The motor that spins a robot's ball-throwing wheels hangs below a 15 mm slotted rail. Design what holds it there.

The datum is the motor's axis. The rail's centre line runs level, 23 mm above it, and its side face has a slot that traps M3 hexagon heads. The motor unit's front face lies parallel to that side face. It has four tapped M3 holes at 14.5 mm radius, at 30, 150, 210 and 330 degrees from the level. A turning nose, 9.8 mm across, comes out of its middle and must run free.

The unit weighs about 0.3 kg, with its centre of mass 45 mm behind its front face. Its stall torque is 0.105 N m. Allow for knocks of 10 g when robots collide. Quantity: 3,000 a year.

The rail's side and the motor's face are parallel, so a flat plate between them is enough, with no bend to hold to an angle. It is laser-cut from 3 mm aluminium, which needs no tool at this volume.

The lower end is round, 41 mm across, to back the motor's face. The plate keeps that width up to the rail's top edge. Four 3.4 mm holes take the motor's screws, and two more, 16 mm to either side of the axis, take the rail's. A 16 mm hole leaves 3.1 mm round the turning nose.

In a 10 g knock the motor's 30 N acts 45 mm behind the plate and makes 1.35 N m. Just under the rail the plate is 41 mm wide with no holes, so the bending stress is about 22 MPa, far below what 5052-H32 bears. The motor's own torque is less than a tenth of that load.

The model, in build123d:

```python
"""Flywheel bracket."""

import math
from build123d import *

RAIL = 15
HALF = RAIL / 2
MOTION_UP = 23
MOUNT_R = 14.5
MOUNT_ANGLES = (30, 150, 210, 330)
NOSE_HOLE = 16
PANEL_HOLE = 3.4
FLY_STUDS, FLY_PLATE_R, FLY_PLATE_T = (-16, 16), 20.5, 3


def polar(r, angle):
    return r * math.cos(math.radians(angle)), r * math.sin(math.radians(angle))


MOUNTS = [polar(MOUNT_R, a) for a in MOUNT_ANGLES]

with BuildPart() as bracket:
    with BuildSketch() as outline:
        Circle(FLY_PLATE_R)
        Rectangle(2 * FLY_PLATE_R, MOTION_UP + HALF, align=(Align.CENTER, Align.MIN))
        fillet(outline.vertices().group_by(Axis.Y)[-1], 2)
        Circle(NOSE_HOLE / 2, mode=Mode.SUBTRACT)
        with Locations(*MOUNTS, *[(x, MOTION_UP) for x in FLY_STUDS]):
            Circle(PANEL_HOLE / 2, mode=Mode.SUBTRACT)
    extrude(amount=FLY_PLATE_T)

result = bracket.part
```
